One shaft takes the drive out of both sides of a gearbox. Distances are from the gearbox centre.

- Two ball bearings, bore 35 mm, inner rings from 36 to 50 mm on each side.
- A bevel gear on the right, bore 35 mm, from 17.5 to 36 mm, with a 10 x 8 x 18 key. Its toothed front reaches in to 11.3 mm around the shaft; the dish inside it narrows to 43.2 mm in diameter at 17.5 mm.
- On each side a collar clamps the bearing: thread M33 x 1.5, from 58 to 71 mm.
- Coupling hubs, bore 22 mm, with 6 x 6 x 32 keys, begin at about 92.5 mm and end at 112 mm.
- The driving pinion's nose ends 23.4 mm from the shaft's axis.

Torque is up to 8 N m at either end, at 1,500 rpm, in oil inside and workshop air outside. The two ends must never get out of step. 300 a year.

A single solid piece keeps both ends in step, with no joint to slip. It is 220 mm long and turned from 42CrMo4 bar.

The bought and keyed neighbours set most diameters, so stress is low: at the 22 mm end, with 18.5 mm left beside the keyway, 8 N m gives about 6 MPa. The steel is chosen for firm keyway and thread flanks.

The middle is 42 mm in diameter, from -36 to 17.5 mm. Its left end locates one bearing and its right end the gear, against which the second bearing rests. At 21 mm radius it passes the pinion's nose with 2.4 mm to spare, and the gear's dish, 21.6 mm in radius at its narrowest, with at least 0.6 mm.

The bearing and gear seats are ground to 35.01 mm for a light press fit. A 3 mm relief precedes each M33 thread, so the tool can run out and the collar can screw fully home. Keyways have round ends. Nickel plating protects the ends outside the gearbox.

The part in build123d (millimetres):

```python
"""Output shaft."""

from build123d import *

TIGHT = 0.01
OUT_BEARING = (35, 62, 14)
OUT_SPAN = 36
OUT_SHOULDER, OUT_GEAR_AT, OUT_GEAR_KEY, OUT_SEAT_END = 42, 17.5, (10, 8, 18), 55
OUT_THREAD, OUT_STEP, OUT_D, OUT_END, OUT_KEY, OUT_KEY_AT = 33, 72, 22, 110, (6, 6, 32), 92  # keyed shaft 22, DIN 6885
KEYWAY = {5: (3, 2.3), 6: (3.5, 2.8), 8: (4, 3.3), 10: (5, 3.3)}  # DIN 6885: depth in shaft and hub by key width


def chamfered(section):
    """A half section of (diameter, z) corners; a third figure is the chamfer at that corner."""
    points = []
    for before, (d, z, *size), after in zip(section[-1:] + section, section, section[1:] + section):
        for other in (before, after) if size else ():
            way = Vector((other[0] - d) / 2, other[1] - z).normalized() * size[0]
            points.append((d + 2 * way.X, z + way.Y))
        points += [] if size else [(d, z)]
    return points


def turned(section):
    with BuildPart() as body:
        with BuildSketch(Plane.XZ):
            Polygon(*[(d / 2, z) for d, z in chamfered(section)], align=None)
        revolve(axis=Axis.Z)
    return body.part


def groove(d, other_d, start, width):
    return turned([(d, start), (other_d, start), (other_d, start + width), (d, start + width)])


def key_seat(d, key, z):
    """The floor of a shaft's keyway on its +X side; a key's length runs along the shaft."""
    return Plane((d / 2 - KEYWAY[key[0]][0], 0, z), x_dir=(0, 0, 1), z_dir=(1, 0, 0))


def shaft_keyway(d, key, z):
    with BuildPart() as slot:
        with BuildSketch(key_seat(d, key, z)):
            SlotOverall(key[2], key[0])
        extrude(amount=key[1])
    return slot.part


def shaft_groove(start, width, floor):
    return groove(floor, floor + 4, start, width)


OUT_THREAD_AT, OUT_RELIEF = OUT_SEAT_END + 3, OUT_THREAD - 2.25
OUT_TIP = [(OUT_BEARING[0] + TIGHT, OUT_SEAT_END, 0.5), (OUT_THREAD, OUT_SEAT_END), (OUT_THREAD, OUT_STEP, 1), (OUT_D - TIGHT, OUT_STEP), (OUT_D - TIGHT, OUT_END, 1), (0, OUT_END)]
OUTPUT_SHAFT = [(d, -z, *edge) for d, z, *edge in OUT_TIP[::-1]] + [
    (OUT_BEARING[0] + TIGHT, -OUT_SPAN), (OUT_SHOULDER, -OUT_SPAN, 0.5), (OUT_SHOULDER, OUT_GEAR_AT, 0.5), (OUT_BEARING[0] + TIGHT, OUT_GEAR_AT)] + OUT_TIP
OUT_GEAR_KEY_AT = (OUT_GEAR_AT + OUT_SPAN) / 2

with BuildPart() as shaft:
    add(turned(OUTPUT_SHAFT))
    for z in (OUT_SEAT_END, -OUT_THREAD_AT):  # thread reliefs
        add(shaft_groove(z, OUT_THREAD_AT - OUT_SEAT_END, OUT_RELIEF), mode=Mode.SUBTRACT)
    for z in (OUT_KEY_AT, -OUT_KEY_AT):
        add(shaft_keyway(OUT_D, OUT_KEY, z), mode=Mode.SUBTRACT)
    add(shaft_keyway(OUT_BEARING[0], OUT_GEAR_KEY, OUT_GEAR_KEY_AT), mode=Mode.SUBTRACT)

result = shaft.part
```
